Two parallel copper bars carry one phase, 2000 A, through a row of switchgear sections 1010 mm apart. We need that bar, 1,200 a year. Measure x from the section's left side. The neighbour's bar, 80 x 10 and in the same plane, ends inside its own section with its bolt pattern centred at x = -120; ours must lap it on the front. Our right end, centred at x = 890, stays in plane so that the next section can lap it in turn. Each joint has four M12 bolts on a 40 mm square to DIN 43673. The same pattern at x = 375 takes a link down to the feeders. Insulating clamps, 34 wide, hold the bar at x = 21, 500 and 800. A short circuit pushes each phase sideways with 20 kN per metre.

The neighbour's section sets the stock: drawn copper ETP, 80 x 10 mm. Each bar carries 1000 A, or 1.25 A/mm² on the full section and 1000 / ((80 - 27) x 10) = 1.9 A/mm² across a row of bolt holes.

To lap without a separate fishplate, the left end is set forward by exactly one thickness. The joggle's centre line turns at x = -74 and -48. With its bends the joggle reaches from x = -77.7 to -44.3, clear of the joint, which ends at x = -80, and of the first clamp, and has inside radii of 15 mm, one and a half times the thickness. The bar runs from x = -160 to 930, so each end pattern has its first holes 20 mm from the end.

Twelve 13.5 mm holes make up the three patterns. They are drilled in a jig after bending, which keeps the 1010 mm between the end joints independent of the joggle. The long edges are rounded by 1 mm. Tin keeps the bolted faces from oxidising.

CAD program (FreeCAD, mm):

```python
"""Main bar L3."""

from math import atan2, cos, sin, tan
import FreeCAD as App
import Part
from FreeCAD import Vector

M12_CLEAR = 13.5
SECTION_GAP = 10
BAR_W = 80
BAR_T = 10
BAR_BEND = 15
BAR_EDGE = 1
BAR_X = (-160, 920 + SECTION_GAP)
JOGGLE_X = (-74, -48)
JOINT = 40  # bar end 80: four holes of 13.5 on a square, 20 and 60 from the end
DROP_X = 220
DROP_PITCH = 110
LINK_OFF = 45
BOTH = (-1, 1)


def joggled(z):
    """The section of the bar at height z, bent along its centre line from y = -BAR_T to y = 0."""
    angle = atan2(BAR_T, JOGGLE_X[1] - JOGGLE_X[0])
    inner, outer = BAR_BEND, BAR_BEND + BAR_T
    middle = BAR_BEND + BAR_T / 2
    setback = middle * tan(angle / 2)
    first = Vector(JOGGLE_X[0] - setback, middle - BAR_T, z)
    second = Vector(JOGGLE_X[1] + setback, -middle, z)

    def side(r1, r2):
        """One side of the strip, with radius r1 at the first bend and r2 at the second."""
        a = [first + Vector(r1 * sin(t), -r1 * cos(t), 0) for t in (0, angle / 2, angle)]
        b = [second + Vector(-r2 * sin(t), r2 * cos(t), 0) for t in (angle, angle / 2, 0)]
        start, end = Vector(BAR_X[0], a[0].y, z), Vector(BAR_X[1], b[2].y, z)
        edges = [
            Part.makeLine(start, a[0]),
            Part.Arc(*a).toShape(),
            Part.makeLine(a[2], b[0]),
            Part.Arc(*b).toShape(),
            Part.makeLine(b[2], end),
        ]
        return edges, start, end

    right, right_start, right_end = side(outer, inner)
    left, left_start, left_end = side(inner, outer)
    edges = right + [Part.makeLine(right_end, left_end)] + left[::-1] + [Part.makeLine(left_start, right_start)]
    return Part.Face(Part.Wire(Part.sortEdges(edges)[0]))


def square(u, v, pitch=JOINT):
    return [(u + a * pitch / 2, v + b * pitch / 2) for a in BOTH for b in BOTH]


def drawn_bar(strip, wide, thick):
    """Drawn copper with round edges, astride the plane in which it is bent."""
    bar = strip.extrude(Vector(0, 0, wide))
    return bar.makeFillet(BAR_EDGE, [edge for edge in bar.Edges if round(edge.Length, 3) not in (wide, thick)])


def link_x(phase):
    return DROP_X + (phase - 1) * DROP_PITCH + LINK_OFF


holes = square(link_x(2), 0)

bar = drawn_bar(joggled(-BAR_W / 2), BAR_W, BAR_T)
drills = [
    Part.makeCylinder(M12_CLEAR / 2, 4 * BAR_T, Vector(x, -2 * BAR_T, z), Vector(0, 1, 0))
    for x, z in square(BAR_X[0] + JOINT, 0) + square(BAR_X[1] - JOINT, 0) + holes
]

result = bar.cut(drills)
Part.show(result)
```
